- Seals a small plastic cap on the top of an encoder housing against dust and water jets (IP55).
- Datum: midway between the cap's two screws, 11 mm apart; y rearwards.
- Cap: 17 x 17 mm, walls 1.2 mm, from y -14.25 to 2.75. All its clamping is at y 0, so its front edge is free to lift.
- Round each screw a 3.7 mm collar passes through the seal and holds the cap 0.6 mm off the housing.
- A rubber grommet on the cable presses down on the seal from y -1.95 to 0.05.
- Ahead of y -2.9, a loop of thin wires lies inside the cap and drops through a window in the housing.
- Yearly need: 20,000.

The cap's front edge is 14 mm from its screws, so whatever lies under it pushes it up. Solid rubber would lift it. Closed-cell nitrile sponge needs far less force and still keeps water out. At 1 mm thick it is squeezed by 40 % at the collars, which leaves some squeeze at the front even when the cap bends; I expect about 30 % there, to be tested.

It is a flat shape, so it is cut from sheet on a steel-rule die. The outline is 18 x 18 mm, 0.5 mm beyond the cap all round, so a slightly shifted cap still lands on it. The opening for the wires is 14.6 x 10.15 mm, in line with the cap's inner walls, and leaves a band 1.7 mm wide at front and sides. Behind it the sponge stays whole, as a bed for the grommet, but for two 3.9 mm holes that clear the collars by 0.1 mm.

CAD program (CadQuery, mm):

```python
"""Encoder gasket."""

import cadquery as cq

GASKET_T = 1  # closed-cell sponge, before it is squeezed
SPONGE_GAP = 0.6  # the cap's collars stop the squeeze here; its long nose would lift on solid rubber
CAP_WALL = 1.2
CAP_TAIL = 2.75  # from the screws to the rear face
CAP_PITCH = 11
CAP_CORNER_R = 1.5
CAP_COLLAR_D = 3.7
CAP_BOSS_L = 2.9  # in front of the screws
CAP_AT = [(CAP_PITCH / 2, 0), (-CAP_PITCH / 2, 0)]
ENCODER_CAP = dict(width=17, length=17, height=6.2, seat=4.7, edge=0.4, gap=SPONGE_GAP, hollowed=True)
GASKET_LIP = 0.5  # beyond the cap
GASKET_PLAY = 0.1


def cap_opening(width, length, depth):
    """The room inside a cap at its rim"""
    front = CAP_TAIL - length + CAP_WALL
    return (
        cq.Workplane("XY")
        .center(0, (front - CAP_BOSS_L) / 2)
        .rect(width - 2 * CAP_WALL, -CAP_BOSS_L - front)
        .extrude(depth)
        .edges("|Z")
        .fillet(0.5)
    )


def cap_gasket(width, length, **_):
    collars = (
        cq.Workplane("XY")
        .pushPoints(CAP_AT)
        .circle(CAP_COLLAR_D / 2 + GASKET_PLAY)
        .extrude(GASKET_T)
    )
    return (
        cq.Workplane("XY")
        .center(0, CAP_TAIL - length / 2)
        .rect(width + 2 * GASKET_LIP, length + 2 * GASKET_LIP)
        .extrude(GASKET_T)
        .edges("|Z")
        .fillet(CAP_CORNER_R + GASKET_LIP)
        .cut(cap_opening(width, length, GASKET_T))
        .cut(collars)
    )


result = cap_gasket(**ENCODER_CAP)
```
